This plate closes the crank side of a saltwater reel and carries its gearbox and drag lever. Datum: spool axis; z = 0 at the frame, outward; angles from forward, up positive; mm.

- Frame: Ø93, register bore Ø79.06 × 4; M2.5 at R43, 3/71.5/155/205/245°, and x ±5.9, y 43.6, through a 20 × 2.66 lug starting at y 39.6.
- Pinion: tip R10.8; bearing Ø22, z 16.3–23.3; Ø5 shaft passes through.
- Crank axis: R33.1, −54°. Gears R28.3, z 4.6–15.6; clip Ø23 to z 17; bearing Ø21, z 34–39.
- Gear cover: 2 thick, R30 and R31 about the axes plus tangents; 1 mm gasket; M2.5 at R29 (7°, −115°), R23.5 (126°).
- Pawls: 1.9 thick, z 2.25, sprung, Ø3 pins at R16.3, 51° and 171°.
- Lever ring: Ø24.32 bore, 22.5 square socket from z 24.6; thrust washer Ø21 at z 26.
- Stops: Ø8.6, M2.5, R38.6, 30° and 181°.

Thrust: 1,370 N, bearing to washer. 3,000 yearly.

Nearly everything here hangs on two parallel bores, so I mill the plate from 6061-T6 billet and cut both bearing seats from the inside in one set-up. It is then tumbled and anodised against salt.

The thrust enters at the pinion bearing's shoulder, z 23.3, and returns at the pivot's face, z 26. It crosses only 2.7 mm of metal and never reaches the rim screws. The pivot is Ø24.4, a press fit in the lever ring. Its four flats start at z 24.5, above the bearing bore, so they do not thin the 1.2 mm wall round it.

The gear pocket has R29 round the crank, 0.7 mm clear of the teeth, and is 16.3 deep under a 19.5 mm face, which leaves a 3.2 mm floor. A boss rises to z 40 to hold the crank bearing far from the gears, and a 1 mm lip stops the bearing.

A ledge at z 2.8 squeezes the gasket to 0.7 mm. A 2 mm high register centres the plate in the frame.

The part in CadQuery (millimetres):

```python
"""Side plate."""

from math import acos, cos, degrees, radians, sin
import cadquery as cq

SNUG = 0.005
TIGHT = 0.015


def polar(r, angle):
    return r * cos(radians(angle)), r * sin(radians(angle))


CENTRES, DROP = 33.1, -54
CRANK = polar(CENTRES, DROP)
PINION_Z = (-5.4, 9.9, 16.3, 23.3)  # end of the square, teeth, journal, end
RATCHET_Z = 2.25
RATCHET_T = 1.9
PAWL_ANGLES, PAWL_PIVOT, PAWL_SPRING = (96, 216), (11.5, -11.5), (13.3, 20, -4.5, 3.35)  # spring: from, to, offset, height
RIM_R = 46.5
REGISTER_R = 39.5
REGISTER_H = 2
LUG_T = 2.66
LUG_BASE = 39.6
LUG_W = 20
LUG_HOLES = [(-5.9, 43.6), (5.9, 43.6)]
RIM_SCREW_R, RIM_ANGLES = 43, (71.5, 3, 155, 205, 245)
RIM_SCREWS = [polar(RIM_SCREW_R, a) for a in RIM_ANGLES]
RIM_H, DECK, FACE, GEARBOX_R, SCREW_SEAT = 7, 14, 19.5, 32.5, 4
DECK_R, FACE_R, BEVEL = (27, 35), (16, 31), 2.5
BOSS_TOP, BOSS_FOOT, PIVOT_R, PIVOT_ROOM, PIVOT_TOP, PIVOT_FLATS = 40, 18.7, 12.2, 15.7, 26, (22.4, 24.5)  # flats: across, from
BOSS = [(0, FACE), (BOSS_FOOT, FACE), (BOSS_FOOT, FACE + 1), (15.2, FACE + 1), (12.7, BOSS_TOP - 0.6), (12.1, BOSS_TOP), (0, BOSS_TOP)]
BOSS_FILLET = 3.3
CAVITY = 16.3
COVER_TOP = 2.1
COVER_R = (30, 31)
COVER_PLAY = 0.03
GASKET_SEAT = COVER_TOP + 0.7
COVER_SCREWS, COVER_THREAD, PIN_DEPTH, CLIP_ROOM = [polar(29, DROP + 61), polar(23.5, DROP + 180), polar(29, DROP - 61)], 9, 11, 17.6
STOPS = [polar(38.6, a) for a in (30, 181)]
STOP_D = 8.6


def level(z=0):
    return cq.Workplane("XY", origin=(0, 0, z))


def turned(profile, at=(0, 0)):
    """Revolves a profile of (radius, z) corners."""
    return cq.Workplane("XZ", origin=(*at, 0)).polyline(profile).close().revolve(360, (0, 0, 0), (0, 1, 0))


def holes(d, z0, z1, places=((0, 0),)):
    return level(z0).pushPoints(places).circle(d / 2).extrude(z1 - z0)


def tapped(d, depth, at, pitch):
    """A blind thread up from z = 0, with its drilled run-out and point."""
    r = (d - pitch) / 2
    return turned([(0, 0), (d / 2, 0), (d / 2, depth), (r, depth), (r, depth + 2 * pitch), (0, depth + 2 * pitch + 0.36 * r)], at)


def around_crank(r, angle):
    x, y = polar(r, angle)
    return CRANK[0] + x, CRANK[1] + y


def teardrop(r0, r1, z=0):
    """Two circles, about the spool and the crank, and the tangents between them."""
    a = degrees(acos((r0 - r1) / CENTRES))
    return (
        level(z)
        .moveTo(*polar(r0, DROP + a))
        .threePointArc(polar(r0, DROP + 180), polar(r0, DROP - a))
        .lineTo(*around_crank(r1, DROP - a))
        .threePointArc(around_crank(r1, DROP), around_crank(r1, DROP + a))
        .close()
    )


def figure_eight(r0, r1, blend):
    """Two circles, about the spool and the crank, with blended waists."""
    s0, s1 = r0 + blend, r1 + blend
    a0 = degrees(acos((CENTRES**2 + s0**2 - s1**2) / (2 * CENTRES * s0)))
    a1 = degrees(acos((s0**2 - s1**2 - CENTRES**2) / (2 * CENTRES * s1)))
    return (
        level()
        .moveTo(*polar(r0, DROP + a0))
        .threePointArc(polar(r0, DROP + 180), polar(r0, DROP - a0))
        .tangentArcPoint(around_crank(r1, DROP - a1), relative=False)
        .threePointArc(around_crank(r1, DROP), around_crank(r1, DROP + a1))
        .tangentArcPoint(polar(r0, DROP + a0), relative=False)
        .close()
    )


def slot(x0, x1, width, y=0, z=0):
    return level(z).center((x0 + x1) / 2, y).slot2D(x1 - x0, width)


def spun(shape, angle):
    return shape.rotate((0, 0, 0), (0, 0, 1), angle)


def cover_outline(offset=0):
    return teardrop(*(r + offset for r in COVER_R))


rim = level().circle(RIM_R).extrude(RIM_H).faces(">Z").edges().chamfer(BEVEL)
boss = turned(BOSS, CRANK).edges(cq.selectors.RadiusNthSelector(2)).fillet(BOSS_FILLET)
pivot = (
    level(FACE).circle(PIVOT_R).extrude(PIVOT_TOP - FACE)
    .cut(level(PIVOT_FLATS[1]).rect(30, 30).rect(PIVOT_FLATS[0], PIVOT_FLATS[0]).extrude(PIVOT_TOP - PIVOT_FLATS[1]))
)
register = (
    level().circle(REGISTER_R).circle(REGISTER_R - 2).extrude(-REGISTER_H)
    .cut(level().center(*CRANK).circle(GEARBOX_R + 2).extrude(-REGISTER_H))
)

body = (
    teardrop(DECK_R[0] + DECK, DECK_R[1] + DECK).extrude(DECK, taper=45)
    .union(rim)
    .intersect(figure_eight(RIM_R, GEARBOX_R, 8).extrude(DECK))
    .union(teardrop(*FACE_R, z=DECK).extrude(FACE - BEVEL - DECK))
    .union(teardrop(*FACE_R, z=FACE - BEVEL).extrude(BEVEL, taper=45))
    .union(boss)
    .cut(holes(2 * PIVOT_ROOM, FACE, PIVOT_TOP))  # the cutter's way round the pivot trims the boss's foot
    .union(pivot)
    .union(register)
    .cut(holes(5.6, SCREW_SEAT, DECK, RIM_SCREWS[:1] + LUG_HOLES))
)
for a in RIM_ANGLES[1:]:
    notch = slot(RIM_SCREW_R - 2.8, RIM_R + 6, 5.6, z=SCREW_SEAT).extrude(DECK - SCREW_SEAT)
    body = body.cut(spun(notch, a))
body = (
    body.cut(holes(2.8, 0, SCREW_SEAT, RIM_SCREWS + LUG_HOLES))
    .cut(holes(STOP_D + 0.4, RIM_H, DECK, STOPS))
    .cut(holes(2.5, -REGISTER_H, RIM_H, STOPS))
)

# Inside: pockets, holes for pins and screws, bearing bores
gasket = cover_outline(COVER_PLAY).extrude(GASKET_SEAT).cut(cover_outline(-2.6).extrude(GASKET_SEAT))
lug = (
    level().center(0, (LUG_BASE - 0.1 + 50) / 2).rect(LUG_W + 1.2, 50 - LUG_BASE + 0.1).extrude(LUG_T)
    .edges("|Z").fillet(1.3)
)
body = (
    body.cut(cover_outline(COVER_PLAY).extrude(COVER_TOP))
    .cut(figure_eight(12, 29, 3).extrude(CAVITY))
    .cut(gasket)
    .cut(lug)
)

pawl = (
    level().polyline([(6, 2), (6, -10), (8, -15), (15, -15), (15, 2)]).close().extrude(RATCHET_Z + RATCHET_T + 0.1)
    .edges("|Z and <Y").fillet(2.5)
    .edges("|Z and >Y and >X").fillet(2)
)
spring = slot(10, PAWL_SPRING[1] + 0.6, 2.6, PAWL_SPRING[2]).extrude(PAWL_SPRING[3] + 1.3)
pin = turned([(0, 0), (1.5 - TIGHT, 0), (1.5 - TIGHT, PIN_DEPTH), (0, PIN_DEPTH + 0.6)], PAWL_PIVOT)
for a in PAWL_ANGLES:
    for room in (pawl, spring, pin):
        body = body.cut(spun(room, a))

for at in COVER_SCREWS:
    body = body.cut(tapped(2.5, COVER_THREAD, at, 0.45))

pinion_bore = turned([(0, 0), (11 + SNUG, 0), (11 + SNUG, PINION_Z[3]), (9, PINION_Z[3]), (9, PINION_Z[3] + 0.4), (2.7, PINION_Z[3] + 0.4), (2.7, PIVOT_TOP), (0, PIVOT_TOP)])  # a slip fit
crank_bore = turned([(0, 0), (12.5, 0), (12.5, CLIP_ROOM), (10.5 - SNUG, CLIP_ROOM), (10.5 - SNUG, BOSS_TOP - 1), (8.5, BOSS_TOP - 1), (8.5, BOSS_TOP), (0, BOSS_TOP)], CRANK)

result = body.cut(pinion_bore).cut(crank_bore)
```
